A skid steer attachment hangs on its loader by a sloping lip behind the frame's top edge. Six of these parts prop the lip from above and tie it to the frame's top plate.

Datum: the top plate's upper rear edge.
- The top plate is 10 mm thick and runs forward from the datum. The frame's back plate stands under it, with its rear face flush with the top plate's rear edge.
- The lip's upper face falls to the rear at 45°, from 7 mm behind the datum and 19 mm below it to 39 mm behind and 51 mm below.
- The loader's coupler pushes the lip up and to the rear, square to its face, with about 40 kN in all. Allow 7 kN for each part, without counting on the lip's own root seam.
- Nothing may reach below the lip's face, where the coupler sits.
- 3,600 are needed a year, for outdoor use.

A flat hook set on edge does this: it lies on the top plate, passes over its rear edge and stands on the lip. At this number it is a small laser-cut piece, 6 mm S355, with no bends.

The foot runs 27 mm forward on the top plate. The tail reaches 40 mm back, and its lower edge is cut at 45°, so it is welded along the lip's whole width.

The critical section is at the plate's rear edge, where the hook is 33 mm deep. The lower 12 mm of that depth end against the frame's rear edge, so the seam there must be full. The 7 kN acts about 44 mm from its middle, which gives about 280 MPa in bending and 25 in tension: about 305 MPa, under S355's yield even with no help from the lip's root.

The upper corners are rounded at 28 and 22 mm, so the hook stands only 24 mm above the plate. There is a 12 mm hole through it.

The part in OpenSCAD (millimetres):

```openscad
// Lug, drawn lying flat: the origin is on the datum, x runs forward, y up, and z = 0 is the middle of its thickness.

$fn = 96;

SKIN_T = 6;
PLATE_T = 10;
LOWER_EAR_T = 20;  // a plate under the frame; FRAME_TOP and LIP_Z are heights above its underside
FRAME_H = 515;
FRAME_TOP = LOWER_EAR_T + FRAME_H;
LIP_Z = 509;
LIP_ANGLE = 45;
LUG_BACK = 40;
LUG_FRONT = 27;
LUG_RISE = 29;
LUG_HOLE_AT = [-9, 10];
LUG_HOLE_D = 12;
eps = 0.01;

function unit(v) = v / norm(v);

// Arc of radius r that rounds the convex corner p of a counter-clockwise outline.
function rounded(before, p, after, r) =
    let (
        a = unit(p - before),
        b = unit(after - p),
        turn = acos(a * b),
        start = atan2(a[1], a[0]) - 90,
        centre = p - a * r * tan(turn / 2) + r * [-a[1], a[0]],
        steps = ceil($fn * turn / 360)
    )
    [for (i = [0 : steps])
        let (angle = start + turn * i / steps)
        centre + r * [cos(angle), sin(angle)]];

// Hooks over the frame's rear edge and bears on the lip.
seat = LIP_Z - FRAME_TOP + PLATE_T / cos(LIP_ANGLE);
heel = seat - LUG_BACK * tan(LIP_ANGLE);

module lug() {
    front = [LUG_FRONT, 4];
    crown = [LUG_HOLE_AT[0], LUG_RISE];
    shoulder = [-LUG_BACK, LUG_HOLE_AT[1]];
    back = [-LUG_BACK, heel];

    difference() {
        linear_extrude(height = SKIN_T, center = true)
            polygon(concat(
                [[0, 0], [LUG_FRONT, 0], front],
                rounded(front, crown, shoulder, 28),
                rounded(crown, shoulder, back, 22),
                [back, [0, seat]]
            ));
        translate(LUG_HOLE_AT)
            cylinder(d = LUG_HOLE_D, h = SKIN_T + 2 * eps, center = true);
    }
}

lug();
```
